This panel closes the right front half of a router's base and carries the mains inlet, so it has to be earthed. 150 a year, in a dusty workshop.

Lengths run back from the frame's front end, heights up from the floor. Hexagon spacers hold the panel's inner face 40 mm off the frame. Their M5 threads are at 50 and 1395 mm, at heights of 110 and 515 mm. The front panel wraps round the corner and ends at 24 mm. The next side panel starts at 1451 mm. A moving upright sweeps past at 566 mm height and above, so stay below that.

The inlet socket has a 20 mm thread and sits at 260 mm. An M6 earth stud sits at 150 mm. Both are at 240 mm height. People will pull on the plug and lean on the panel.

A flat sheet this long would drum and bow, so all four edges are folded back. The folds make a shallow tray 1424 x 485 mm and 40.5 mm deep overall. They stop 1 mm short of the frame, so the panel seats on its spacers and not on its edges. They also hide the gap.

1.5 mm DC01 steel, laser-cut and folded, needs no special tooling. The top edge is at 555 mm, 11 mm under the passing upright. A gap of 1 mm separates it from the front panel, and one of 2 mm from the next side panel.

Four 6 mm holes over M5 screws allow for errors in the welded frame. The inlet gets a 20.5 mm hole and the earth stud a 6.6 mm one, 110 mm apart. The powder coat is masked at the earth point, because coating there would insulate the joint.

The model, in FreeCAD:

```python
"""Inlet panel. The origin is the middle of its inner face, 737 mm behind the frame's front end and 312.5 mm above the floor; x points outward, y back and z up."""

import math
import FreeCAD as App
import Part
from FreeCAD import Vector

UP = Vector(0, 0, 1)
RIGHT, LEFT = Vector(1, 0, 0), Vector(-1, 0, 0)
AFT = Vector(0, 1, 0)


def both(half, about=0):
    return (about - half, about + half)


def spots(*axes):
    """Every point of a grid; each of x, y and z is one value or several."""
    xs, ys, zs = (a if isinstance(a, tuple) else (a,) for a in axes)
    return [Vector(x, y, z) for x in xs for y in ys for z in zs]


CLEARANCE = {3: 3.4, 4: 4.5, 5: 5.5, 6: 6.6, 8: 9, 10: 11}
FRAME_L = 2900
LEG = 80
MID_Y = FRAME_L / 2
BASE_TOP = 555
TOP_RAIL_Z = BASE_TOP - LEG / 2
PANEL_T, PANEL_BOTTOM, PANEL_SPACER, PANEL_RETURN, PANEL_GAP = 1.5, 70, 40, 24, 1
PANEL_H, PANEL_Z = BASE_TOP - PANEL_BOTTOM, (BASE_TOP + PANEL_BOTTOM) / 2
PANEL_END_SCREW, PANEL_MID_SCREW, COVER_HOLE = 50, 55, 6
SIDE_PANEL_L = MID_Y - PANEL_RETURN - 2 * PANEL_GAP
SIDE_PANEL_Y = PANEL_RETURN + PANEL_GAP + SIDE_PANEL_L / 2
FITTING_Z, EARTH_Y, INLET_Y, INLET_D = 240, 150, 260, 20


def holes(shape, places, into, d, depth):
    return shape.cut([Part.makeCylinder(d / 2, depth, place, into) for place in places])


SIDE_PANEL_SCREWS = spots(0, (PANEL_END_SCREW - SIDE_PANEL_Y, MID_Y - PANEL_MID_SCREW - SIDE_PANEL_Y), both(TOP_RAIL_Z - PANEL_Z))


def channel(across, along, width, length, depth, t):
    """A U section, open toward -x, with the outside of its back on x = t. Inner radii are one thickness."""
    def at(u, v):
        return across * u + LEFT * v

    def line(a, b):
        return Part.LineSegment(at(*a), at(*b)).toShape()

    def bend(a, middle, b):
        return Part.Arc(at(*a), at(*middle), at(*b)).toShape()

    side, top = width / 2, depth - t
    c = side - 2 * t  # centres of the bends are at (-c, t) and (c, t)
    near, far = 2 * t * math.sqrt(0.5), t * math.sqrt(0.5)
    section = Part.Wire([
        line((-side, top), (-side, t)),
        bend((-side, t), (-c - near, t - near), (-c, -t)),
        line((-c, -t), (c, -t)),
        bend((c, -t), (c + near, t - near), (side, t)),
        line((side, t), (side, top)),
        line((side, top), (side - t, top)),
        line((side - t, top), (side - t, t)),
        bend((side - t, t), (c + far, t - far), (c, 0)),
        line((c, 0), (-c, 0)),
        bend((-c, 0), (-c - far, t - far), (t - side, t)),
        line((t - side, t), (t - side, top)),
        line((t - side, top), (-side, top)),
    ])
    section.translate(along * (-length / 2))
    return Part.Face(section).extrude(along * length)


def tray(w, h, depth, t):
    """A sheet folded up on four sides toward -x; the inside of its back is on x = 0."""
    sides = channel(AFT, UP, w, h - 4 * t, depth, t)
    ends = channel(UP, AFT, h, w - 4 * t, depth, t)
    return sides.fuse(ends).removeSplitter()


fittings = [(EARTH_Y, FITTING_Z - PANEL_Z, CLEARANCE[6]), (INLET_Y, FITTING_Z - PANEL_Z, INLET_D + 0.5)]

panel = tray(SIDE_PANEL_L, PANEL_H, PANEL_SPACER + PANEL_T - PANEL_GAP, PANEL_T)
panel = holes(panel, SIDE_PANEL_SCREWS, RIGHT, COVER_HOLE, PANEL_T)
for y, z, d in fittings:
    panel = holes(panel, spots(0, y - SIDE_PANEL_Y, z), RIGHT, d, PANEL_T)

result = panel
Part.show(result)
```
